- Cover over the hydrogen cylinder in a drone's pod, removed for service. 60 a year.
- Datum: x forward from the wing root, y from the centre, z up from the pod's axis.
- It rests on a sloping rim, from x 138, z 104 to x 775, z 68.
- It continues the deck's outside, a superellipse of exponent 2.7 with 1.3° of side draft. Half width/height: 139/158 at x 60, 143/163 at 250, 140/155 at 450, 127/136 at 600, 105/108 at 720, 73/73 at 820.
- The opening's rear corners slant from y ±80 to the sides, 42 mm further forward. Corner radii are about 9 mm.
- Two M3 threads at x 153, y ±65, square to the surface, hold the rear. A hook bonded under the front edge holds the front.
- Hydrogen must escape along the rear edge through a 2 mm seam.
- Suction about 60 N; sun and outdoor use.

The cover must match a doubly curved deck, come off often and weigh little. I form it from polycarbonate sheet: one open tool is affordable at 60 a year, and the material takes knocks. White paint made for polycarbonate keeps the sun off it, as bare sheet yellows and turns brittle.

- **Wall 1.2 mm.** The arched section stiffens it lengthwise, so with its sides screwed down it needs no ribs.
- **Open ends.** The shell is a plain arch without end walls, and the sides keep the deck's 1.3° draft, so it leaves a hollow tool without undercuts.
- **Rim in one sloping plane.** It lies flat on its support along nearly 600 mm of each side.
- **Trimmed corners.** The slanted rear corners and 9 mm radii are cut after forming.
- **Two 3.4 mm holes at the rear.** They clear M3 screws and stand square to the skin, so the heads sit flat. With the side screws in, each holds about 11 N of the 60 N, and the front hook about 21 N.
- **Four slots 3.4 x 6 mm in the sides.** The rear screws and the hook alone don't hold the sides: the hook then takes half of the 60 N, and each rear screw about 15 N. On each half, 30 N of suction pulls about 58 mm from the centre (1740 N mm), and the screw holds back 15 N at 65 mm (975 N mm). The other 765 N mm bends the thin crown, about 1.2 N mm per mm of length, and lifts the sides by roughly 10 mm. So each side takes two more M3 screws, 8 mm above the rim, at x 350, y ±124 and x 560, y ±115. They balance the pull with about 4.4 N each (8.8 N x 120 mm + 10.6 N x 65 mm = 1745 N mm). The slots run along the rim, as the sheet grows about 1 mm in the sun. The cover comes off with six screws.
- **Blocks for the side screws.** I ask the designer of the rim's support to bond four blocks on it, 20 mm long, 12 wide at the foot and 14 high, shaped to the cover's inside. Each has an M3 thread behind the middle of its slot, square to the skin.
- **Straight rear edge.** It ends at the rim's start and leaves the 2 mm seam open for gas.

CAD program (build123d, mm):

```python
"""Front hatch. Its origin is the rear end of the rim, at x 138, z 104 of the pod; X runs forward along the rim, 3.2° downhill, and Z stands square to it."""

from bisect import bisect
from functools import cache
from math import cos, hypot, pi, radians, sin, sqrt, tan
from typing import NamedTuple
from build123d import *

SIDES = (1, -1)  # left, right
BOND = 0.1
MOULD_DRAFT = 1.3
CLEAR = {2: 2.2, 3: 3.4, 4: 4.5, 5: 5.5}  # clearance holes
POD_NOSE = 915
POD_WALL, POD_PITCH = 1.2, 40  # the pitch of the lofted sections
DECK_FULLNESS, TUB_FULLNESS = 2.7, 2.6  # 2 would be an ellipse
POD_ROWS = (  # station, half width, depth below the axis, height above it
    (-680, 51, 52, 48), (-600, 66, 63, 68), (-500, 85, 73, 89), (-380, 106, 82, 110), (-250, 122, 88, 128), (-100, 132, 92, 145), (60, 139, 94, 158),
    (250, 143, 94, 163), (450, 140, 90, 155), (600, 127, 81, 136), (720, 105, 68, 108), (820, 73, 50, 73), (880, 43, 31, 42), (POD_NOSE, 0, 0, 0))


class Hatch(NamedTuple):
    rear: float
    front: float
    sill: tuple  # its height at the rear and at the front
    slant: tuple  # of the rear corners: the y at which it starts, and how far forward it runs
    screw_x: float
    screw_y: float
    lug: tuple  # stations between which the arch with the screws' inserts lies
    vent: float  # width of its rear seam


SEAM, HATCH_CORNER = 0.8, 9
FRONT_HATCH = Hatch(138, 775, (104, 68), (80, 42), 153, 65, (138, 162), 2)
SIDE_SCREW_X, SIDE_SCREW_RISE, SIDE_SLOT = (350, 560), 8, 6  # stations, height above the rim, and length of the slots, in which the sheet can grow
BOOM_NOSE = 482
BOOM_FULLNESS = 2.6
BOOM_ROWS = (  # station, half width, bottom, top
    (-1040, 21, -23, 22), (-945, 21, -23, 22), (-850, 23, -25, 23), (-740, 25, -27, 24), (-610, 27, -36, 25), (-512, 28, -45, 25), (-430, 28, -36, 26), (-345, 27, -22, 29), (-265, 26, -15, 39),
    (-150, 25, -13, 45), (-30, 25, -13, 41), (60, 27, -14, 35), (200, 31, -20, 30), (300, 38, -30, 23), (375, 44, -38, 15), (430, 37, -41, 2), (465, 22, -37, -12), (BOOM_NOSE, 0, -27, -27))
UNDER = Plane((0, 0, 0), x_dir=(1, 0, 0), z_dir=(0, 0, -1))


def slab(x, y, z):
    """A block between the limits given for each axis."""
    return Solid.make_box(*(max(span) - min(span) for span in (x, y, z)), Plane([min(span) for span in (x, y, z)]))


def rod(d, start, end):
    way = Vector(end) - Vector(start)
    return Solid.make_cylinder(d / 2, way.length, Plane(start, z_dir=way))


def blend(rows, station, scale=float):
    """The row at any station, on smooth curves that pass through the given rows and never overshoot them."""
    marks = [scale(row[0]) for row in rows]
    k = min(max(bisect(marks, scale(station)) - 1, 0), len(rows) - 2)
    step = marks[k + 1] - marks[k]
    t = (scale(station) - marks[k]) / step

    def slope(i, column):
        spans = min(max(i - 1, 0), len(rows) - 2), min(i, len(rows) - 2)
        p, q = ((rows[j + 1][column] - rows[j][column]) / (marks[j + 1] - marks[j]) for j in spans)
        return 2 * p * q / (p + q) if p * q > 0 else 0

    return [(1 + 2 * t) * (1 - t) ** 2 * rows[k][c] + t * (1 - t) ** 2 * step * slope(k, c)
            + t * t * (3 - 2 * t) * rows[k + 1][c] + t * t * (t - 1) * step * slope(k + 1, c) for c in range(1, len(rows[0]))]


def toward(tip):
    """A scale of stations that closes in on a round tip."""
    return lambda x: -sqrt(max(tip - x, 0))


def stations(first, last, tip, pitch, nose=150):
    """Stations a pitch apart, and closer toward the tip."""
    a, b = (sqrt((tip - x) * (tip - x + 2 * nose)) for x in (first, last))
    count = max(round((a - b) / pitch), 4)
    return [tip + nose - hypot(nose, a + (b - a) * k / count) for k in range(count + 1)]


@cache
def deck_arch(x):
    wide, _, high = blend(POD_ROWS, x, toward(POD_NOSE))
    return -wide, wide, high, DECK_FULLNESS


@cache
def tub_arch(x):
    wide, deep, _ = blend(POD_ROWS, x, toward(POD_NOSE))
    return -wide, wide, deep, TUB_FULLNESS


@cache
def boom_arch(x):
    wide, bottom, top = blend(BOOM_ROWS, x, toward(BOOM_NOSE))
    return bottom, top, wide, BOOM_FULLNESS


def arch_point(arch, x, turn):
    start, end, high, fullness = arch(x)
    radius = (abs(cos(turn)) ** fullness + abs(sin(turn)) ** fullness) ** (-1 / fullness)
    rise = high * radius * sin(turn)
    return Vector(x, (start + end) / 2 + ((end - start) / 2 - rise * tan(radians(MOULD_DRAFT))) * radius * cos(turn), rise)


def arch_normal(arch, x, turn):
    around = arch_point(arch, x, turn + 0.001) - arch_point(arch, x, turn - 0.001)
    return around.cross(arch_point(arch, x + 0.02, turn) - arch_point(arch, x - 0.02, turn)).normalized()


def skin_point(arch, x, turn, inset=0):
    """A point of the section at x that lies inset under the outer face."""
    if not inset:
        return arch_point(arch, x, turn)
    normal = arch_normal(arch, x, turn)
    across = Vector(0, normal.Y, normal.Z)
    return arch_point(arch, x, turn) - across * (inset / across.dot(across))


def turn_where(test):
    """The turn between rim and crown at which test() comes true."""
    low, high = 0, pi / 2
    for _ in range(20):
        low, high = (low, (low + high) / 2) if test((low + high) / 2) else ((low + high) / 2, high)
    return low


def half_width(arch, x, level, inset=0):
    return skin_point(arch, x, turn_where(lambda t: skin_point(arch, x, t, inset).Z > level), inset).Y


def arch_line(arch, x, inset=0, below=0, count=20):
    points = [skin_point(arch, x, pi * k / count, inset) for k in range(count + 1)]
    ways = [(skin_point(arch, x, t + 0.001, inset) - skin_point(arch, x, t - 0.001, inset)) * (pi / count / 0.002) for t in (0, pi)]
    for k, way in zip((0, -1), ways):
        points[k] -= way * ((points[k].Z + below) / way.Z)
    return Edge.make_spline(points, ways, parameters=list(range(count + 1)), scale=False)


PARTING = {deck_arch: Plane.XY, tub_arch: UNDER, boom_arch: Plane.XZ}


@cache
def half_body(arch, first, last, inset=0, below=0):
    """Lofted half of the pod or a boom between two stations; below is how far it reaches past the parting."""
    tip, pitch = (BOOM_NOSE, 24) if arch is boom_arch else (POD_NOSE, POD_PITCH)
    lines = [PARTING[arch] * arch_line(arch, x, inset, below) for x in stations(first, last, tip, pitch)]
    return Solid.make_loft([Wire([line, Edge.make_line(line @ 1, line @ 0)]) for line in lines])


def sill_plane(hatch):
    """A hatch's own axes: its rim lies in this plane, and its ends stand square to it."""
    along = Vector(hatch.front - hatch.rear, 0, hatch.sill[1] - hatch.sill[0])
    return Plane((hatch.rear, 0, hatch.sill[0]), x_dir=along, z_dir=(-along.Z, 0, along.X))


def hatch_length(hatch):
    return hypot(hatch.front - hatch.rear, hatch.sill[1] - hatch.sill[0])


def sill_line(hatch, first, last, inward=0):
    """In a hatch's axes, the left edge of its opening."""
    marks = [first + (last - first) * k / 16 for k in range(17)]
    points = [sill_plane(hatch).from_local_coords((x, 0, -SEAM)) for x in marks]
    return [(x, half_width(deck_arch, point.X, point.Z) - inward) for x, point in zip(marks, points)]


def hatch_plan(hatch, gap=0):
    """A hatch's outline in its own axes."""
    left = sill_line(hatch, hatch.slant[1] - 1.4 * gap, hatch_length(hatch) + gap, -0.4 * gap)
    right, start, rear = [(x, -y) for x, y in left], hatch.slant[0] + 0.4 * gap, -hatch.vent if gap else 0
    with BuildSketch() as plan:
        with BuildLine():
            Spline(left)
            Line(left[-1], right[-1])
            Spline(right)
            Polyline(right[0], (rear, -start), (rear, start), left[0])
        make_face()
        fillet(plan.vertices(), HATCH_CORNER)
    return plan.sketch


@cache
def hatch_screws(hatch):
    """Where a hatch's two rear screws bear on it, and which way they face."""
    turn = turn_where(lambda t: arch_point(deck_arch, hatch.screw_x, t).Y < hatch.screw_y)
    return [(arch_point(deck_arch, hatch.screw_x, t), arch_normal(deck_arch, hatch.screw_x, t)) for t in (turn, pi - turn)]


def hatch_form(hatch, inset=0):
    """In its own axes: what a hatch's mould holds, or the room under it."""
    with BuildPart() as form:
        add(sill_plane(hatch).to_local_coords(half_body(deck_arch, hatch.rear - 10, hatch.front + 10, inset)))
        add(slab((-inset, hatch_length(hatch) + inset), (-200, 200), (-inset, 200)), mode=Mode.INTERSECT)
    return form.part


def hatch_shell(hatch):
    """A hatch as it leaves the mould."""
    with BuildPart() as shell:
        add(hatch_form(hatch))
        add(hatch_form(hatch, POD_WALL), mode=Mode.SUBTRACT)
        split(bisect_by=Plane.XY.offset(BOND), keep=Keep.TOP)
    return shell.part


def hatch_corners(hatch):
    """In its plan, what is trimmed off a hatch's corners."""
    (rear, rear_y), (front, front_y) = sill_line(hatch, hatch.slant[1], hatch_length(hatch))[::16]
    with BuildSketch() as waste:
        for side in SIDES:
            for x, y in (((-16, rear + 10), (hatch.slant[0] - 10, rear_y + 20)), ((front - 15, front + 19), (front_y - 15, front_y + 23))):
                with Locations((sum(x) / 2, side * sum(y) / 2)):
                    Rectangle(x[1] - x[0], y[1] - y[0])
        add(hatch_plan(hatch), mode=Mode.SUBTRACT)
    return waste.sketch


def hatch_holes(hatch):
    """In its own axes: where each screw's hole starts and ends."""
    return [[sill_plane(hatch).to_local_coords(point + way * reach) for reach in (2, -5)] for point, way in hatch_screws(hatch)]


def side_slots(hatch):
    """In its own axes: what is cut out for the side screws, long along the rim and square to the skin."""
    sill, slots = sill_plane(hatch), []
    with BuildSketch() as slot:
        SlotOverall(SIDE_SLOT, CLEAR[3])
    for x in SIDE_SCREW_X:
        level = hatch.sill[0] + (x - hatch.rear) * sill.x_dir.Z / sill.x_dir.X + SIDE_SCREW_RISE
        turn = turn_where(lambda t: arch_point(deck_arch, x, t).Z > level)
        for t in (turn, pi - turn):
            point, way = arch_point(deck_arch, x, t), arch_normal(deck_arch, x, t)
            place = Plane(point - way * 5, x_dir=way.cross(sill.z_dir), z_dir=way).location
            slots.append(sill.to_local_coords(place * Solid.extrude(slot.face(), (0, 0, 7))))
    return slots


hatch = FRONT_HATCH

with BuildPart() as cover:
    add(hatch_shell(hatch))
    extrude(hatch_corners(hatch), 200, dir=(0, 0, 1), mode=Mode.SUBTRACT)
    add([rod(CLEAR[3], *ends) for ends in hatch_holes(hatch)], mode=Mode.SUBTRACT)
    add(side_slots(hatch), mode=Mode.SUBTRACT)

result = cover.part
```
